Four of these close each end of an air cylinder, and the machine's brackets are then screwed to them, so that the cylinder is mounted without being opened. Eight go into each unit: 24,000 a year.

Depths are from the end cap's outer face.
- Recess in the cap: 9.9 mm across at its floor, 4 mm deep. Nothing may stand out of the face.
- Hole through the cap: 7.1 mm at the recess, widening inward, to 22 mm; then 5.5 mm through a flange, to 23.5 mm.
- Beyond it, an M5 thread in aluminium, 9.2 mm deep.
- The bracket's M5 screw enters from the face and needs at least 7 mm of thread.
- Pull from pressure and thrust together: about 240 N.
- Clean room, no rust; tightened with a hex key.

The screw needs a female M5 inside a body that itself ends in a male M5. A plain M5 shank has no room for that, so the part under the head is a sleeve, 6.8 mm across, that fits the 7.1 mm hole. Round the thread it keeps 0.9 mm of wall and 16.7 mm² of section, more than the 14.2 mm² of the male M5.

The hex socket is 5.1 mm across flats and 3 mm deep, so the bracket's screw passes through it to 9 mm of thread. The sleeve is solid again below the tap drill and tapers to the shank before the flange's 5.5 mm hole.

The head is 9.5 mm across and 4 mm high, flush with the cap. The tip lies at 31.5 mm, which gives 8 mm of thread in the barrel.

At 24,000 a year I have it cold-headed in stainless 304, with rolled male threads; only the female thread is drilled and tapped.

The model, in FreeCAD:

```python
"""Cap screw. Along z, tip down. A mounting screw passes through the key's socket into the sleeve."""

import math

import FreeCAD as App
import Part
from FreeCAD import Vector

PITCH = {2.5: 0.45, 3: 0.5, 4: 0.7, 5: 0.8}  # ISO 261 coarse threads
CORE = {d: round(d - pitch, 2) for d, pitch in PITCH.items()}  # tap drills
BOLT_SEAT = 4
HEAD_D, HEAD_EDGE, KEY, KEY_DEPTH = 9.5, 0.4, 5.1, 3
SLEEVE_D, SLEEVE_END, SLEEVE_CONE, MOUNT_THREAD, BOLT_TIP = 6.8, 15.5, 2, 12, 31.5
BOLT_BLANK, BOLT_RUN_OUT = 5 - 0.65 * PITCH[5], SLEEVE_END + SLEEVE_CONE + PITCH[5]


def drilled(d, thread):
    """The depth of the tap drill under a blind thread."""
    return thread + 2 * PITCH[d]


head, sleeve, blank = HEAD_D / 2, SLEEVE_D / 2, BOLT_BLANK / 2
outline = [(0, 0), (head - HEAD_EDGE, 0), (head, HEAD_EDGE), (head, BOLT_SEAT), (sleeve, BOLT_SEAT), (sleeve, SLEEVE_END),
           (blank, SLEEVE_END + SLEEVE_CONE), (blank, BOLT_RUN_OUT), (5 / 2, BOLT_RUN_OUT), (5 / 2, BOLT_TIP), (0, BOLT_TIP)]
profile = Part.Face(Part.makePolygon([Vector(r, 0, -y) for r, y in outline + outline[:1]]))

corner = KEY / 2 / math.cos(math.radians(30))
corners = [Vector(corner * math.cos(math.radians(a)), corner * math.sin(math.radians(a)), 0) for a in range(0, 360, 60)]
socket = Part.Face(Part.makePolygon(corners + corners[:1])).extrude(Vector(0, 0, -KEY_DEPTH))

down = Vector(0, 0, -1)
screw = (
    profile.revolve(Vector(0, 0, 0), Vector(0, 0, 1), 360)
    .cut(socket)
    .cut(Part.makeCylinder(5 / 2, MOUNT_THREAD, Vector(0, 0, 0), down))
    .cut(Part.makeCylinder(CORE[5] / 2, drilled(5, MOUNT_THREAD), Vector(0, 0, 0), down))
)

result = screw
Part.show(result)
```
